Before every operation a surgical robot's set of needle and hook is sterilised and put back. This is the block that holds the set together and locates it in the head; 20 are needed a year. Datum: the needle's axis, at the block's flat upper face. There a steel plate 26 mm wide, ending 5.5 mm in front of the axis, offers two M3 threads 4 mm deep, 9.5 mm to either side, and a hole and a slot for 2 mm dowels, 7 mm to either side and 6 mm behind. Two guide tubes, 1.2 mm outside and 72 mm long, hang from the upper face, one on the axis, the other 2.5 mm away toward front right at 45°. Midway between them stands a cap 6.54 mm across, its lower edge 3 mm below the face. Forces stay under 1 N, but it is steamed at 134 °C, and nobody may fit it the wrong way round.

Steam, body fluids and repeated handling call for stainless 316, milled, reamed and passivated, with rounded corners that wipe clean. Forces are tiny, so the holes set the size: 25 × 14 × 10 mm.

Ten millimetres of height lets an M3 × 14 screw from below fill the plate's 4 mm of thread. The two dowels are pressed into the block, so they are sterilised with it. They stand 6 mm behind the screws, and turned half round the block won't go on.

The cap sits in a 6.6 mm recess, 3 mm deep. Below it each guide tube has 7 mm of bonded seat in a 1.25 mm hole, with 1.25 mm of steel between the two. The 0.05 mm of play there could let a tube's far end stray by 0.05 / 7 × (62 + 3.5) = 0.5 mm, reckoned from the seat's middle, so the tubes must be bonded in a jig that holds their far ends true to the dowels. Tying them together at the bottom keeps only their distance, as both can still lean the same way.

CAD program (CadQuery, mm):

```python
"""Cartridge. With its tubes, thimble (the cap), needle and pincher (the hook) it is one sterile set, which is changed from below by two screws.
The brief's datum lies at (0, -70, -162) here; -y is the front, +x the right as seen from the front, and z points up."""

import cadquery as cq

CLEAR = {2: 2.4, 2.5: 2.9, 3: 3.4, 4: 4.5, 5: 5.5, 6: 6.6, 8: 9, 10: 11}  # ISO 273, medium
NEEDLE_Y = -70
PINCHER_AT, PINCHER_ANGLE = 2.5, -45  # the hook's tube: its distance from the needle's axis, and its direction in degrees from +x, toward the front
SEAT_Z = -153
SEAT_H = 10
SHOE_T = 4
CARTRIDGE_W, CARTRIDGE_Y, CARTRIDGE_H, CARTRIDGE_SCREWS, CARTRIDGE_PINS = 25, (-75, -61), 10, 19, (14, -64)  # dowels behind the screws take it one way round
THIMBLE_D = 6.6
THIMBLE_SUNK = 3
GUIDE_SEAT = 1.25
SEAT_UNDER = SEAT_Z - SEAT_H / 2
CARTRIDGE_TOP = SEAT_UNDER - SHOE_T


def row(apart, y):
    """Two places side by side."""
    return [(side * apart / 2, y) for side in (-1, 1)]


cartridge = (
    cq.Workplane("XY", origin=(0, CARTRIDGE_Y[0], CARTRIDGE_TOP - CARTRIDGE_H))
    .box(CARTRIDGE_W, CARTRIDGE_Y[1] - CARTRIDGE_Y[0], CARTRIDGE_H, centered=(True, False, False))
    .edges("|Z")
    .fillet(2)
    .faces(">Z")
    .workplane(origin=(0, 0, CARTRIDGE_TOP))
    .pushPoints(row(CARTRIDGE_SCREWS, NEEDLE_Y))
    .hole(CLEAR[3])
    .pushPoints(row(*CARTRIDGE_PINS))
    .hole(2)
    # on the needle, with x toward the pincher
    .transformed(offset=(0, NEEDLE_Y, 0), rotate=(0, 0, PINCHER_ANGLE))
    .pushPoints([(PINCHER_AT / 2, 0)])
    .hole(THIMBLE_D, THIMBLE_SUNK)
    .pushPoints([(0, 0), (PINCHER_AT, 0)])
    .hole(GUIDE_SEAT)
)

result = cartridge
```
